- The lower half of a two-chamber diaphragm pump for cleaning solution, 21 ml a minute.
- Datum: pump centre; z 0 is the top of four mounting posts, z up.
- Post screws, 2.9 mm, at (±23.5, ±7.5). Two more at (0, ±7.5) draw the upper plate down.
- Diaphragm: silicone sheet, 54.5 × 22.5 × 1 mm, lying at z 2. Round each chamber centre, x ±13, it has a bead 0.35 mm proud, from 15 to 17.4 mm diameter. Round each of the six screws it has a 5.8 mm hole. It moves 0.9 mm up and down.
- The upper plate must stop 1 mm above the face under the diaphragm.
- Four duckbill valves: flange 4.6 mm across, 1 thick; 4 mm long in all. One inlet and one outlet per chamber.
- A blocked nozzle pushes an outlet valve back with about 1.5 N.
- Four hoses, 2.5 mm bore, leave toward −y. Nothing may reach below z −16.
- 100,000 a year.

Chambers, valve seats and hose tails belong in one piece, so there are no joints to leak. Acetal stands the solution, moulds accurately and can be formed again with a hot tool.

The plate is 2 mm thick with two 14 mm chambers, just inside the beads. Collars 1 mm high round all six screws stop the upper plate, so tightening cannot crush the diaphragm and the beads are squeezed equally.

Inlet valves are pressed into 4.25 mm seats and lie on their floors, where back pressure holds them down. At the outlets it lifts them, and friction alone is uncertain. There each flange lies on a shoulder, and a collar is hot-staked over it into a lip 0.6 mm thick with a 3 mm hole.

The program draws the part as moulded, before staking. A lip moulded in place would trap the mould's core, as the 4.25 mm seat cannot be drawn through a 3 mm hole. So each outlet seat is open at 4.25 mm right up to the chamber's floor, with a collar 0.5 mm thick and 0.6 mm high standing round it. Once the valve is in, a hot tool with a 3 mm pin in its middle turns the collar inward over the flange. The collar's 4.5 mm³ fill the lip's 4.3 mm³.

The tails run side by side at z −12, 3.1 mm outside with a 1 mm bore. Their barbs go round the lower half, where the mould can draw them.

CAD program (build123d, mm):

```python
"""Pump base as moulded, with the collars that are staked over its outlet valves still upright."""

import math
from build123d import *

THIN = 2
DRAFT = 0.6
CLEAR = 3.2
CHAMBER_X = 13
CHAMBER_D = 14
PORT_X = 3.8
PUMP_SCREWS = [(x, y) for x in (-23.5, 23.5) for y in (-7.5, 7.5)]
PUMP_TIES = [(0, y) for x, y in PUMP_SCREWS[:2]]  # screws from below hold the plates together between the chambers
BARB_D = 3.1
BARB_RISE = 0.2
BARB_BORE = 1
DUCKBILL = (4.6, 4)
DUCKBILL_SEAT = 4.25
DUCKBILL_FLANGE, BILL_ROOM, LIP = 1, 3.4, 0.6  # room for the lip over an outlet valve: its thickness once staked
COLLAR = (0.5, 0.6)  # the lip is staked from it: its thickness and height


def poly(*corners, on_axis=False):
    """Corners (x, y) or (x, y, radius). on_axis keeps corners at x = 0 there, for a section that is revolved."""
    points = [Vector(c[0], c[1]) for c in corners]
    turn = math.copysign(1, sum(a.cross(b).Z for a, b in zip(points, points[1:] + points[:1])))

    def wire(grow=0):
        runs = []
        for k, corner in enumerate(corners):
            before, after = (points[k] - points[k - 1]).normalized(), (points[(k + 1) % len(points)] - points[k]).normalized()
            out = Vector(before.Y + after.Y, -before.X - after.X) * turn / (1 + before.dot(after))
            at = points[k] + out * grow
            if on_axis and corner[0] == 0:
                at = Vector(0, at.Y)
            if len(corner) == 2:
                runs.append([at])
                continue
            radius = max(corner[2] + grow * turn * math.copysign(1, before.cross(after).Z), 0.2)
            half = math.acos(before.dot(after)) / 2
            reach = radius * math.tan(half)
            runs.append([at - before * reach, at + (after - before).normalized() * radius * (1 / math.cos(half) - 1), at + after * reach])
        edges = []
        for run, following in zip(runs, runs[1:] + runs[:1]):
            if len(run) == 3:
                edges.append(Edge.make_three_point_arc(*run))
            if (following[0] - run[-1]).length > 1e-6:
                edges.append(Edge.make_line(run[-1], following[0]))
        return Wire(edges)

    return wire


def rect(x0, x1, y0, y1, radius=0):
    return poly(*[(x, y, radius) if radius else (x, y) for x, y in ((x0, y0), (x1, y0), (x1, y1), (x0, y1))])


def tile(at, wide, deep, radius=0, angle=0):
    """A rectangle about its middle."""
    return lambda grow=0: rect(-wide / 2, wide / 2, -deep / 2, deep / 2, radius)(grow).moved(Location((*at, 0), angle))


def disc(d, at=(0, 0)):
    return lambda grow=0: Wire.make_circle(d / 2 + grow, Plane((*at, 0)))


def discs(d, places):
    return [disc(d, at) for at in places]


def slot(a, b, d):
    """Round ends about a and b."""
    middle, angle = ((a[0] + b[0]) / 2, (a[1] + b[1]) / 2), math.degrees(math.atan2(b[1] - a[1], b[0] - a[0]))
    return tile(middle, math.dist(a, b) + d, d, d / 2, angle)


ALONG = Plane.XZ


def prism(outline, start, end, draft=DRAFT, grow=0, on=Plane.XY):
    first = outline(grow).moved(on.offset(start).location)
    if not draft:
        return Solid.extrude(Face(first), on.z_dir * (end - start))
    last = outline(grow - abs(end - start) * math.tan(math.radians(draft))).moved(on.offset(end).location)
    return Solid.make_loft([first, last], ruled=True)


def pad(outlines, start, end, draft=DRAFT, grow=0, on=Plane.XY, mode=Mode.ADD):
    add([prism(o, start, end, draft, grow, on) for o in (outlines if isinstance(outlines, list) else [outlines])], mode=mode)


def pocket(outlines, start, end, draft=DRAFT, grow=0, on=Plane.XY):
    pad(outlines, start, end, draft, grow, on, Mode.SUBTRACT)


def holes(d, places, start, end, on=Plane.XY):
    pocket(discs(d, places), start, end, 0, on=on)


def barb(start, end, on=Plane.XY, at=(0, 0), rise=BARB_RISE):
    """A hose tail with a barb."""
    neck = end - math.copysign(3, end - start)
    pad(disc(BARB_D, at), start, neck, 0, on=on)
    pad(disc(BARB_D, at), neck, end, 8, rise, on)


CHAMBERS = [(CHAMBER_X, 0), (-CHAMBER_X, 0)]
INLETS, OUTLETS = [(side * (CHAMBER_X - PORT_X), 0) for side in (1, -1)], [(side * (CHAMBER_X + PORT_X), 0) for side in (1, -1)]
PUMP_PLAN = tile((0, 0), 54.5, 22.5, 3)
PUMP_TOP_Z = THIN + 1
PUMP_BARB_Z = -12
PUMP_BARB = 8

collar, collar_high = COLLAR
with BuildPart() as part:
    pad(PUMP_PLAN, 0, THIN, 0)
    pad(discs(CHAMBER_D + 3, CHAMBERS), 0, -1.6, 3)
    pad([slot(a, b, 7) for a, b in zip(INLETS, OUTLETS)], -1.6, -5.2, 2)
    pad(discs(6.2, OUTLETS), -5.2, -5.2 - LIP, 2)
    pad([tile(at, 4, 4) for at in INLETS + OUTLETS], -5.2, PUMP_BARB_Z - 2)
    for x, y in INLETS + OUTLETS:
        barb(1, PUMP_BARB, ALONG, (x, PUMP_BARB_Z), 0)
        # Its barb runs round the lower half, which the mould can draw
        add(prism(disc(BARB_D, (x, PUMP_BARB_Z)), PUMP_BARB - 3, PUMP_BARB, 14, BARB_RISE + 0.1, ALONG) & prism(PUMP_PLAN, PUMP_BARB_Z, PUMP_BARB_Z - 3, 0))
    pocket(discs(CHAMBER_D, CHAMBERS), THIN, 0, 3)
    holes(DUCKBILL_SEAT, INLETS, -DUCKBILL[1], 0)
    # Back pressure would lift the outlet valves: each flange lies on a shoulder, and the collar round its seat is hot-staked over it
    pad(discs(DUCKBILL_SEAT + 2 * collar, OUTLETS), 0, collar_high, 0)
    holes(DUCKBILL_SEAT, OUTLETS, -LIP - DUCKBILL_FLANGE, collar_high)
    holes(BILL_ROOM, OUTLETS, -LIP - DUCKBILL[1], -LIP)
    pocket(discs(BARB_BORE + 0.6, INLETS + OUTLETS), -DUCKBILL[1], PUMP_BARB_Z - 0.6, 1)
    holes(BARB_BORE, [(x, PUMP_BARB_Z) for x, y in INLETS + OUTLETS], 0, PUMP_BARB, ALONG)
    # Collars take the screws' load and set the squeeze of the diaphragm's beads
    pad(discs(5.6, PUMP_SCREWS + PUMP_TIES), THIN, PUMP_TOP_Z, 0)
    holes(CLEAR, PUMP_SCREWS + PUMP_TIES, 0, PUMP_TOP_Z)

result = part.part
```
